This part is the moving bridge of a two-axis plate stage. Distances are from its rear end and its centreline. Below, it rides on two guide blocks centred 50 and 330 mm along, each with four M3 threads on a 20 mm square, and is pushed by a nut centred 295 mm along and 10 mm to the left. On top it carries a 378 mm rail, 12 mm wide, on the centreline; that rail's block runs 3 mm above the beam's top face. A motor bracket fixes to the rear end and a screw bearing to the front end, and both must stand square. A hand on the ejected plate holder puts up to 2.3 N m of bending and 1.6 N m of twist into it at the front block. 400 a year are needed.

A flat bar does all of this. The blocks' screws are 20 mm apart and take 7 mm washers, so the beam must be at least 27 mm wide; 28.575 x 6.35 mm is the stock size of 6061 that fits. At the front block, counting two clearance holes and the rail thread 4 mm along from them, 18.8 mm of width is left. Bending is then 2300 / (18.8 x 6.35² / 6) = 18 MPa, far below yield.

Low button heads on washers stand 2.2 mm high, so the upper block passes over them.

The bar is sawn slightly long and both ends are milled to 380.7 mm, because the bracket and the bearing take their squareness from them. The holes are drilled and the bar is anodised black. A reamed hole near the rear end takes a stop pin.

Nothing could be fastened to a bare bar, so the beam has 23 holes:

- for the guide blocks, eight 3.4 mm through holes, 40, 60, 320 and 340 mm along and 10 mm to each side;
- for the nut, two 3.4 mm through holes, 285 and 305 mm along and 10 mm to the left;
- for the rail, eight M3 threads from above on the centreline, every 50 mm from 16 to 366 mm along, 5.5 mm deep in holes drilled right through;
- in the ends, M3 threads 6.7 mm deep at half the thickness: 10 mm to the left and 5 mm to the right at the rear, 9 mm to each side at the front;
- for the stop pin, a through hole reamed to 3.98 mm, 4.3 mm along and 10 mm to the right.

The model, in build123d:

```python
"""Beam, a flat bar with its holes and threads.

The rear end is at y = 0 and the front end at y = -380.7; the underside is at z = 0.
"""

from build123d import *

PLATE = 6.35
CARRIAGE_L = 45.4
Y_RANGE = (-30, 299)
BEAM_END = 190
BEAM_W = 28.575
ARM_Y = -138
BEAM_L = BEAM_END - ARM_Y - Y_RANGE[0] + CARRIAGE_L / 2
CUT = Mode.SUBTRACT
HOLES = {"Beam": []}


def hole(at, along, d, depth, **finish):
    """Notes a hole that goes into the beam from a point on its surface."""
    HOLES["Beam"].append({"at": at, "along": along, "d": d, "depth": depth, **finish})


def tapped(at, along, depth):
    """Notes an M3 thread; its drill goes three pitches deeper."""
    hole(at, along, 2.5, depth + 1.5, tap=3, tap_depth=depth)


# Guide blocks
for y in (-40, -60, -320, -340):
    for x in (-10, 10):
        hole((x, y, PLATE), (0, 0, -1), 3.4, PLATE)
# Nut
for y in (-285, -305):
    hole((-10, y, PLATE), (0, 0, -1), 3.4, PLATE)
# Rail: the drill comes out below
for k in range(8):
    tapped((0, -16 - 50 * k, PLATE), (0, 0, -1), 5.5)
# Motor bracket at the rear end, screw bearing at the front end
for x in (-10, 5):
    tapped((x, 0, PLATE / 2), (0, -1, 0), 6.65)
for x in (-9, 9):
    tapped((x, -BEAM_L, PLATE / 2), (0, 1, 0), 6.65)
# Stop pin
hole((10, -4.3, PLATE), (0, 0, -1), 3.8, 8, ream=3.98)


def cut_holes(piece):
    """Cuts the noted holes into the part that is being built."""
    drills = []
    for h in HOLES[piece]:
        plane = Plane(h["at"], z_dir=h["along"])
        drills.append(Solid.make_cylinder(h.get("ream", h["d"]) / 2, h["depth"], plane))
        if "tap" in h:
            drills.append(Solid.make_cylinder(h["tap"] / 2, h["tap_depth"], plane))
    add(drills, mode=CUT)


def block(x0, x1, y0, y1, z0, z1, mode=Mode.ADD):
    with Locations((min(x0, x1), y0, z0)):
        Box(abs(x1 - x0), y1 - y0, z1 - z0, align=Align.MIN, mode=mode)


with BuildPart() as part:
    block(-BEAM_W / 2, BEAM_W / 2, -BEAM_L, 0, 0, PLATE)
    cut_holes("Beam")

result = part.part
```
